The bridge of a gantry crosses its side carriage at a right angle, and this part joins them. Datum: middle of the carriage's top face, x inward along the bridge, y toward the bridge's front.

- Carriage: 80 mm wide in x, 240 mm long in y. M6 threads at (±16, ±58.5), M6 slot nuts at (±30, ±80), 5 mm dowel seats at (-17.5, -85) and (17.5, 85).
- Bridge: its end block covers x = -40 to 46.6 and must stay free to slide outward. The profile follows, 80 mm wide, with two slots for M5 nuts at y = ±23.5, mouths 5.2 mm wide.
- A pulley shaft of 30 mm turns flush with the end block's underside at (3.3, 3.3).
- A moving carriage passes in front: from x = 46.6 inward, stay below y = 41.
- Worst load: 2,760 N down, at y = 62.
- Height between carriage and bridge: at most 25 mm.
- Yearly need: 100.

The bridge can only be screwed beyond x = 46.6, while the carriage ends at x = 40. The plate therefore becomes a T: a head 196 mm long on the carriage and an 80 mm wide tongue reaching to x = 167. The tongue's width keeps it clear of the passing carriage.

It is milled from 20 mm 6061, since 100 a year would not repay a special section. With all 2,760 N at the tongue's tip, the root sees 2,760 × 127 mm = 350 Nm, or 66 MPa on 80 x 20 mm. The 62 mm lever adds 19 MPa of shear.

Six M5 screws rise through the tongue into the bridge's slots, at x = 62, 107 and 152. Eight M6 screws go down into the carriage from the open parts of the head, in front of and behind the bridge. All heads are sunk.

Two dowels below locate the carriage. Two above stand in one of the bridge's slots and hold it across within 0.2 mm. A 42 mm relief, 2 mm deep, clears the turning shaft.

The model, in FreeCAD:

```python
"""Right adapter plate."""

import math

import FreeCAD as App
import Part
from FreeCAD import Vector

PROFILE_W = 80
SIDE = PROFILE_W / 2
SIDE_SLOT_Z = (16.5, 63.5)
BLOCK = 86.6
AXIS_Z = BLOCK / 2
DOWEL_SEAT = 4.98
DOWEL_DEPTH = 7
TOOL_SLOT_X = 30
INSERT_ACROSS, INSERT_ALONG = 32, (45, 117)
ADAPTER_L, ADAPTER_T, ADAPTER_R, TONGUE_END, TONGUE_ROOT_R = 196, 20, 5, 167, 6
ADAPTER_HALF = [(TONGUE_END, SIDE, ADAPTER_R), (SIDE, SIDE, TONGUE_ROOT_R), (SIDE, ADAPTER_L / 2, ADAPTER_R), (-SIDE, ADAPTER_L / 2, ADAPTER_R)]
ADAPTER_CORNERS = ADAPTER_HALF + [(x, -y, r) for x, y, r in ADAPTER_HALF[::-1]]
INNER_SCREWS, INNER_SINK = (INSERT_ACROSS, INSERT_ALONG[1]), 8.5
OUTER_SCREWS, OUTER_SINK = (2 * TOOL_SLOT_X, 160), 10.3
TONGUE_SCREWS, TONGUE_SINK = [(x, z - SIDE) for x in (62, 107, 152) for z in SIDE_SLOT_Z], 8.4
PLATE_DOWELS = [(-17.5, -85), (17.5, 85)]  # into the carriage
TONGUE_DOWELS, TONGUE_DOWEL_DEPTH = [(x, SIDE_SLOT_Z[1] - SIDE) for x in (84.5, 129.5)], 10  # into the bridge's side slot
RELIEF_D, RELIEF_H, RELIEF_X = 42, 2, AXIS_Z - SIDE  # under the end of the upright pulley shaft
CLEARANCE = {3: 3.4, 4: 4.5, 5: 5.5, 6: 6.6}
COUNTERBORE = {4: 7.5, 5: 9.5, 6: 11}


def outline(corners):
    """A polygon of corners (x, y, radius)."""
    points, arcs, ends = [Vector(x, y, 0) for x, y, r in corners], [], []
    for k, (p, corner) in enumerate(zip(points, corners)):
        r = corner[2]
        a = (points[k - 1] - p).normalize()
        b = (points[(k + 1) % len(points)] - p).normalize()
        half = math.acos(a.dot(b)) / 2
        start, end = p + a * (r / math.tan(half)), p + b * (r / math.tan(half))
        middle = p + (a + b).normalize() * (r / math.sin(half) - r)
        ends.append((start, end))
        arcs.append(Part.Arc(start, middle, end).toShape())
    edges = []
    for k, arc in enumerate(arcs):
        edges += [arc, Part.LineSegment(ends[k][1], ends[(k + 1) % len(ends)][0]).toShape()]
    return Part.Face(Part.Wire(edges))


def drill_point(d):
    return d / 2 / math.tan(math.radians(59))


def sunk(d, depth, at, way):
    """A round hole from at, going into the plate along way."""
    return Part.makeCylinder(d / 2, depth, at, way)


def drilled(d, depth, at, way):
    point = Part.makeCone(d / 2, 0, drill_point(d), at + way * depth, way)
    return sunk(d, depth, at, way).fuse(point)


def reamed(d, depth, at, way):
    return sunk(d, depth, at, way).fuse(drilled(round(d - 0.2, 1), depth + 1, at, way))


def counterbored(d, sink, depth, at, way):
    return sunk(CLEARANCE[d], depth, at, way).fuse(sunk(COUNTERBORE[d], sink, at, way))


UP = Vector(0, 0, 1)
DOWN = Vector(0, 0, -1)

plate = outline(ADAPTER_CORNERS).extrude(Vector(0, 0, ADAPTER_T))

holes = []
for (across, along), sink in ((INNER_SCREWS, INNER_SINK), (OUTER_SCREWS, OUTER_SINK)):
    for x in (-across / 2, across / 2):
        for y in (-along / 2, along / 2):
            holes.append(counterbored(6, sink, ADAPTER_T, Vector(x, y, ADAPTER_T), DOWN))
for x, y in TONGUE_SCREWS:
    holes.append(counterbored(5, TONGUE_SINK, ADAPTER_T, Vector(x, y, 0), UP))
for x, y in PLATE_DOWELS:
    holes.append(reamed(DOWEL_SEAT, DOWEL_DEPTH, Vector(x, y, 0), UP))
for x, y in TONGUE_DOWELS:
    holes.append(reamed(DOWEL_SEAT, TONGUE_DOWEL_DEPTH, Vector(x, y, ADAPTER_T), DOWN))
holes.append(sunk(RELIEF_D, RELIEF_H, Vector(RELIEF_X, 0, ADAPTER_T), DOWN))

result = plate.cut(holes)
Part.show(result)
```
